- Carries a 5 × 3 mm disc magnet past two reed switches, to show which end of its half turn an actuator has reached.
- Datum: top of the actuator's boss, on the shaft's axis, z up.
- Shaft end: 16.98 mm in diameter, top at z = 23.5, with four flats 13 mm across over the last 16 mm.
- The switches stand half a turn apart outside a tube of 30.1 mm bore. They respond best to a magnet at z = 14. Each slides 15 degrees either way for setting.
- A reed closes about 20 degrees before the magnet faces it. The "on" switch should close 4 degrees before the end of the stroke, where one flat faces it. Toward "on" the shaft turns clockwise, seen from above.
- Above z = 22.5, nuts and screw tips reach in to 11.5 mm from the axis.
- Turns at 360 degrees a second; vibration. 300 a year.

Timing comes first: 20 degrees of early closing less the 4 wanted puts the magnet 16 degrees behind the flat that faces the switch. A pocket of 5.1 × 3.1 mm is drilled there in a jig, and the magnet is glued in. On the way back the magnet stops 16 degrees beyond the "off" switch, which therefore closes 36 degrees before that end of the stroke. Slid its full 15 degrees after the magnet, it closes 21 before, and the controller must still let the stroke run out.

The body is turned from 6061 aluminium, which doesn't disturb the field, and anodised. Its lower band is 28.6 mm in diameter, so it runs 0.75 mm from the tube's wall. The middle of the magnet's flat face lies 0.1 mm below the band's surface; its edge stands slightly proud, 14.4 mm from the axis, and clears the wall by 0.6. Two milled flats reduce the band to 23 across. Above the band a 21 mm collar passes 1 mm inside the screw tips.

The 17.05 bore is 14.5 deep and ends in a shoulder that rests on the shaft's end. That sets the magnet's height at z = 14 without measuring. An M4 set screw on one of the shaft's flats fixes the angle, and thread lock holds it against vibration.

CAD program (build123d, mm):

```python
"""Target lever. Carries a small magnet past the two switches. The magnet trails the shaft's flat on +x, so that the on reed closes only just before the end of the stroke.

z = 0 is the lever's underside, 9 mm above the top of the actuator's boss; +x faces the on switch at the end of the stroke.
"""

from math import cos, radians, sin, tan
from build123d import *

UP = (Align.CENTER, Align.CENTER, Align.MIN)
DRILL_POINT = 118
MOUTH = 0.3  # chamfer on a drilled hole, unless another is given
LEAD_IN = 0.5  # chamfer at the mouth of the bore
SHOE_T = 11
POLE_H = 52.5
HIGH_H = 97.5
ACT_H = 30
ACT_BOSS_H = 15
SHAFT_END_UP = 23.5
FLANGE_T = 7
REED_Z = 12
TARGET_D, TARGET_H, TARGET_BAND_H, TARGET_COLLAR_D, TARGET_SEAT, TARGET_HOLE = 28.6, 17, 10, 21, 14.5, 12
TARGET_W = 23
TARGET_BORE = 17.05
TARGET_POCKET = (5.1, 3.1)
SWITCH_REACH, ON_SIGNAL = 20, 176  # a reed closes so many degrees ahead of the target; "on" comes at this angle of the stroke, 4 short of its end
TARGET_LAG = SWITCH_REACH - (180 - ON_SIGNAL)
Z_POLES = SHOE_T
Z_DRIVE = Z_POLES + POLE_H
Z_ACTUATOR = Z_DRIVE + HIGH_H
Z_SEAM = Z_ACTUATOR + ACT_H
Z_CAP = Z_SEAM + ACT_H + ACT_BOSS_H
Z_HOLDER = Z_CAP + FLANGE_T
Z_TARGET = Z_CAP + SHAFT_END_UP - TARGET_SEAT
TARGET_Z = Z_HOLDER + REED_Z - 5 - Z_TARGET  # the magnet faces a reed's lower end; its middle is blind


def polar(r, angle):
    return (r * cos(radians(angle)), r * sin(radians(angle)))


def turned(outline):
    """A solid of revolution about z from (radius, z) corners."""
    with BuildPart() as part:
        with BuildSketch(Plane.XZ) as section:
            with BuildLine():
                Polyline(*outline, close=True)
            make_face()
        revolve(section.sketch, Axis.Z)
    return part.part


def point_length(d):
    return d / 2 / tan(radians(DRILL_POINT / 2))


def drilled_hole(d, depth, mouth=MOUTH):
    """A blind hole down from z = 0 that ends in the drill's point."""
    return turned([(0, 0), (d / 2 + mouth, 0), (d / 2, -mouth), (d / 2, -depth), (0, -depth - point_length(d))])


def seat(d, depth, mouth=LEAD_IN):
    """A flat-bottomed bore down from z = 0 with its lead-in."""
    return turned([(0, 0), (d / 2 + mouth, 0), (d / 2, -mouth), (d / 2, -depth), (0, -depth)])


def facing(at, normal):
    """A place on a face, with z along its outward normal."""
    return Plane(origin=at, z_dir=normal).location


def on_underside(spots, z=0):
    return [facing((x, y, z), (0, 0, -1)) for x, y in spots]


with BuildPart() as lever:
    Cylinder(TARGET_D / 2, TARGET_BAND_H, align=UP)
    Box(TARGET_D, TARGET_W, TARGET_BAND_H, align=UP, mode=Mode.INTERSECT)
    Cylinder(TARGET_COLLAR_D / 2, TARGET_H, align=UP)
    with Locations(on_underside([(0, 0)])):
        add(seat(TARGET_BORE, TARGET_SEAT), mode=Mode.SUBTRACT)
    Hole(TARGET_HOLE / 2)
    with Locations(facing((*polar(TARGET_D / 2, TARGET_LAG), TARGET_Z), (*polar(1, TARGET_LAG), 0))):
        add(drilled_hole(*TARGET_POCKET, 0.05), mode=Mode.SUBTRACT)
    with Locations(facing((-TARGET_D / 2, 0, TARGET_Z), (-1, 0, 0))):
        Hole(4 / 2, TARGET_D / 2)

result = lever.part
```
